Our sub-bottom projector is a stack of ceramic rings squeezed between two masses. You're designing the one that pushes on the water. Datum: its front face. A 6 mm rubber sheet is glued to that face, and the part moves inside a 176 mm housing bore without touching it. On the back sits the stack, 52 mm across, with its base 55 mm behind the datum. An M16 bolt on the axis comes out of the stack by 24.5 mm and is drawn to 30 kN. The mass at the other end is 6 kg of steel. The chirps run from 4 to 9 kHz, so this end should be light, stiff and as wide as fits. It lives in castor oil, at up to 200 bar all round. 20 a year.

The lighter this end is against the 6 kg tail, the more of the stack's stroke goes into the water. That points to aluminium, and 6061-T6 is strong enough to hold the bolt's thread. It's a plain turned part.

The face is 164 mm across, which leaves 6 mm of oil all round in the housing. Behind a 12 mm rim the body narrows in a cone to an 80 mm seat for the 52 mm stack. The cone carries the push out to the rim and saves weight: 2.1 kg, where a full cylinder would be 3.1. The tail is then about three times as heavy.

The M16 thread is 29 mm deep, so the bolt engages its full 24.5 mm and can't bottom. Taking half the thread's cylinder as metal, 30,000/(π × 16 × 24.5/2) = 49 MPa in shear. The hole ends about 16 mm short of the front, so the face stays whole.

The part in CadQuery (millimetres):

```python
"""Head mass."""

import math
import cadquery as cq

PITCH = {3: 0.5, 4: 0.7, 5: 0.8, 6: 1, 8: 1.25, 10: 1.5, 12: 1.75, 16: 2}
HEAD_D, HEAD_RIM, HEAD_HEIGHT, HEAD_TOP, HEAD_TAP = 164, 12, 55, 80, 29  # the rubber round its rim flexes as the oil shrinks with depth


def spin(profile):
    """Revolves a profile of (diameter, z) about z."""
    return (
        cq.Workplane("XZ")
        .polyline([(d / 2, z) for d, z in profile])
        .close()
        .revolve(360, (0, 0, 0), (0, 1, 0))
    )


def tap_down(body, places, d, depth, pitch=None):
    """Blind threads, drilled three pitches deeper."""
    pitch = pitch or PITCH[d]
    core = core_of(d, pitch)
    drilled = depth + 3 * pitch
    point = core / 2 / math.tan(math.radians(59))
    tool = spin([(0, 0), (d, 0), (d, -depth), (core, -depth), (core, -drilled), (0, -drilled - point)])
    for place in places:
        body = body.cut(tool.translate(place))
    return body


def core_of(d, pitch):
    return round(d - pitch + 0.01, 1)


HEAD_PROFILE = [(HEAD_TOP, HEAD_HEIGHT), (HEAD_D, HEAD_RIM), (HEAD_D, 0.5), (HEAD_D - 1, 0)]

part = spin([(0, HEAD_HEIGHT), *HEAD_PROFILE, (0, 0)])
part = tap_down(part, [(0, 0, HEAD_HEIGHT)], 16, HEAD_TAP)

result = part
```
